This spring carries one wire of an RJ45 jack from the plug's blade to the circuit board. Sizes in mm, from the board's top and the panel's front.

It stands in a plastic carrier 1.4 thick that lies on the board, in a slot 1.14 × 0.43 whose centre is 14.9 back. It is pushed in from above and soldered in a 0.9 hole through the 1.6 board. The plug comes from the front, with its way starting 2.6 up. Its blade rests near 7 back and, as plugs vary, presses the spring down by 0.6 to 0.9. It must feel 0.98 N or more, for 750 matings. The tip must stay in a groove 0.6 wide, from 4.2 to 7 back and 2.55 high. The next springs are 1.02 away on both sides, and their slots are 1.6 further back, at 16.5.

It carries 1.5 A. We use 1,920,000 a year.

Phosphor bronze strip in spring temper, stamped and formed on a carrier strip and gold plated, suits nearly two million pieces and the 750 matings. The arm is 0.45 square, which leaves 0.57 to a neighbour of the same width.

The leg rises at the rear and the arm slopes forward at 8 degrees, giving about 8 mm of spring length. At the knee, 6.8 back, it turns down at 45 degrees, so the plug's blade rides up on it. The tip ends at 2.3, inside its groove and below the plug.

Round the main bend the strip widens to 0.65, where the moment is greatest. The bend's inside radius is 1.4, three thicknesses. I estimate 1.1 to 1.8 N over the travel, still to be tested.

The shank is 1.1 wide with barbs of 1.22. Its shoulders take the pressing tool until they are flush with the carrier. The pointed tail ends 0.5 below the board.

The part in FreeCAD (millimetres):

```python
"""Short contact."""

from math import radians, tan

import FreeCAD as App
import Part
from FreeCAD import Vector

BOARD_T = 1.6
TAIL_END = -BOARD_T - 0.5
JACK_H = 12.6
JACK_D = 18
CONTACT_W = 0.45
CONTACT_T = 0.45
CONTACT_RADII = [1.4, 0.9]
SHORT = (14.9, 3.8)
KNEE_Y, ARM_ANGLE, NOSE_ANGLE, TIP_Z = 6.8, 8, 45, 2.3  # the tip runs in the comb, under the plug's way
LEG_W, LEG_REACH, LEG_TAPER = 0.65, 2, 1.2  # wider round the bend, where the moment is greatest
SHANK_W, SHANK_LEAD, SPUR_W, SPUR_Z = 1.1, 0.4, 1.22, 1  # the tool presses on the shank's shoulders until they are flush with the insert
TAIL_W, POINT = 0.5, 0.4
INSERT_H = 1.4


def both_sides(half):
    return half + [(-x, y) for x, y in reversed(half)]


def prism(points, direction):
    return Part.Face(Part.makePolygon(points + points[:1])).extrude(direction)


def bent(line, t, radii, width):
    """A bent sheet, from the corners of its middle line in YZ and their inside radii."""
    points = [Vector(0, y, z) for y, z in line]
    runs = [(b - a).normalize() for a, b in zip(points, points[1:])]
    normals = [Vector(0, -d.z, d.y) for d in runs]
    offsets = [(m + n) * (t / 2 / (1 + m.dot(n))) for m, n in zip(normals[:1] + normals, normals + normals[-1:])]
    inside = [p + o for p, o in zip(points, offsets)]
    outside = [p - o for p, o in zip(points, offsets)]
    outline = [Vector(-width / 2, p.y, p.z) for p in inside + outside[::-1]]
    sheet = prism(outline, Vector(width, 0, 0))
    # the inside of each bend first, so that the sheet is never cut through
    for i, r in enumerate(radii, 1):
        for corner, radius in ((inside[i], r), (outside[i], r + t)):
            edge = min(sheet.Edges, key=lambda e: e.CenterOfMass.distanceToPoint(corner))
            sheet = sheet.makeFillet(radius, [edge])
    return sheet


def contact_line(leg_y, knee_z):
    """Tail, top of the leg, knee and tip."""
    top, nose = knee_z + (leg_y - KNEE_Y) * tan(radians(ARM_ANGLE)), (knee_z - TIP_Z) / tan(radians(NOSE_ANGLE))
    return [(leg_y, TAIL_END), (leg_y, top), (KNEE_Y, knee_z), (KNEE_Y - nose, TIP_Z)]


def shank_side():
    """Half width and height of the pointed tail, the lead-in, the barb and the shoulder."""
    return [(TAIL_W / 4, TAIL_END), (TAIL_W / 2, TAIL_END + POINT), (TAIL_W / 2, 0), (SHANK_W / 2, SHANK_LEAD), (SPUR_W / 2, SPUR_Z),
            (SHANK_W / 2, SPUR_Z), (SHANK_W / 2, INSERT_H), (LEG_W / 2, INSERT_H)]


def contact(leg_y, knee_z):
    neck = leg_y - LEG_REACH
    spring = bent(contact_line(leg_y, knee_z), CONTACT_T, CONTACT_RADII, SPUR_W)
    front = prism(
        [Vector(x, 0, z) for x, z in both_sides(shank_side() + [(LEG_W / 2, JACK_H)])],
        Vector(0, JACK_D, 0),
    )
    beside_arm = prism(
        [
            Vector(CONTACT_W / 2, 0, INSERT_H),
            Vector(LEG_W / 2, 0, INSERT_H),
            Vector(LEG_W / 2, neck, INSERT_H),
            Vector(CONTACT_W / 2, neck - LEG_TAPER, INSERT_H),
        ],
        Vector(0, 0, JACK_H),
    )
    other_side = beside_arm.mirror(Vector(0, 0, 0), Vector(1, 0, 0))
    return spring.common(front).cut(beside_arm).cut(other_side).removeSplitter()


result = contact(*SHORT)
Part.show(result)
```
